A boom on an underwater vehicle is held up by a strut. I need the piece that fixes the strut's lower end to the boom.

The boom is a level tube of plastic laminate, 30 mm in diameter, and must not be drilled. Its axis is the datum. The strut ends in a fork that turns on an M6 bolt lying across the boom, 36 mm above the axis. The fork's slot is 12.3 mm wide and 17 mm deep from the bolt's centre, and its cheeks are rounded at 13 mm radius. The strut leaves upward at 22.6 degrees.

At launch it pulls with 380 N, of which 350 N acts along the boom. The piece must be movable along the boom while the boom is levelled. Sea water. 24 a year.

The pull along the boom has to be held by friction, because the tube can't be drilled. A slit ring does that and still slides when loosened. I make it in laser-sintered PA12: 24 a year don't justify a tool.

The ring is 42 mm across, 36 mm long and bored 30.1 mm, with a 2 mm slit underneath. One M5 screw closes it against a nut in a pocket. At 2 kN of screw force and friction of 0.2 it holds at least 800 N against the 350 N.

On top stands a tongue for the fork, 12 mm thick, so it has 0.3 mm of play, and rounded at 13 mm about a 6.6 mm hole. The ring's top is 21 mm above the axis, which leaves the fork's cheeks 2 mm clear. At its root, 15 mm below the bolt, the 26 mm wide tongue sees about 4 MPa from the pull. The pinch lug points down, out of the strut's way.

CAD program (build123d, mm):

```python
"""Strut collar."""

from build123d import *

CLAMP_PLAY = 0.1
TUBE_D = 30
PIVOT_RISE = 36
RING_D, RING_W, PINCH_AT, PINCH_T, SLIT, NUT_POCKET = 42, 36, 27, 22, 2, 5
CLEAR = {3: 3.4, 4: 4.5, 5: 5.5, 6: 6.6, 8: 9}
NUTS = {5: (8, 4.7, 6.2), 6: (10, 5.2, 7), 8: (13, 6.8, 9.2)}  # ISO 7040, with nylon insert: flats, hexagon, height
X, Y, Z = Vector(1, 0, 0), Vector(0, 1, 0), Vector(0, 0, 1)


def spot(x, y, z, way=Z, x_dir=None):
    """A place whose z looks along way."""
    return Location(Plane((x, y, z), x_dir=x_dir, z_dir=way))


def outline(points, radius=0):
    """A flat polygon with rounded corners."""
    with BuildSketch() as sketch:
        Polygon(*points, align=None)
        if radius:
            fillet(sketch.vertices(), radius)
    face = sketch.face()
    return face if face.normal_at().Z > 0 else -face


def corners(profile):
    """The corners (diameter, z) of a turned profile; a third figure is that corner's chamfer."""
    points = []
    for before, (d, z, *edge), after in zip(profile[-1:] + profile, profile, profile[1:] + profile[:1]):
        for other in (before, after) if edge else (None,):
            step = Vector((other[0] - d) / 2, other[1] - z).normalized() * edge[0] if edge else Vector()
            points.append((d + 2 * step.X, z + step.Y))
    return points


def half_section(profile):
    """The face that is revolved about z."""
    return Plane.XZ * outline([(d / 2, z) for d, z in corners(profile)])


def holes(places, d, depth, point=False):
    """Holes that go in at each place, against its z; blind ones end in the drill's point."""
    cutter = Solid.revolve(half_section([(0, 0), (d, 0), (d, -depth), (0, -depth - 0.3 * d * point)]), 360, Axis.Z)
    add([place * cutter for place in places], mode=Mode.SUBTRACT)


def pinch_screw(ring):
    """The head's seat on a pinch ring that lies along z, slit toward +x."""
    return ring * spot(PINCH_AT, PINCH_T / 2, 0, Y)


def pinch_nut(ring):
    return ring * spot(PINCH_AT, NUT_POCKET - PINCH_T / 2, 0, -Y, Z)


def pinch_rings(rings):
    """Adds slit rings, each with a lug for an M5 screw and a pocket for its nut."""
    with Locations(*rings):
        Cylinder(RING_D / 2, RING_W)
        Box(PINCH_AT, PINCH_T, 16, align=(Align.MIN, Align.CENTER, Align.CENTER))
    with Locations(*[ring * Pos(PINCH_AT, 0, 0) for ring in rings]):
        Cylinder(8, PINCH_T, rotation=(90, 0, 0))
    for ring in rings:
        r, half = (TUBE_D + CLAMP_PLAY), RING_W / 2
        revolve(ring * half_section([(0, -half - 9), (r + 1.6, -half - 9), (r + 1.6, -half), (r, 0.8 - half), (r, half - 0.8), (r + 1.6, half), (r + 1.6, half + 9), (0, half + 9)]),
                Axis(ring), mode=Mode.SUBTRACT)
        add(ring * Pos(0, -SLIT / 2, -half) * Solid.make_box(PINCH_AT + 9, SLIT, RING_W), mode=Mode.SUBTRACT)
        holes([pinch_screw(ring)], CLEAR[5], PINCH_T)
        extrude(pinch_nut(ring) * hexagon(NUTS[5][0] + 0.3), NUT_POCKET + 1, mode=Mode.SUBTRACT)


def hexagon(flats):
    with BuildSketch() as sketch:
        RegularPolygon(flats / 2, 6, major_radius=False)
    return sketch.face()


COLLAR_RING = spot(0, 0, 0, X, -Z)

with BuildPart() as collar:
    with BuildSketch(Plane.XZ):
        with Locations((0, PIVOT_RISE)):
            Circle(13)
        Rectangle(26, PIVOT_RISE, align=(Align.CENTER, Align.MIN))
    extrude(amount=6, both=True)
    pinch_rings([COLLAR_RING])
    holes([spot(0, 6, PIVOT_RISE, Y)], CLEAR[6], 12)

result = collar.part
```
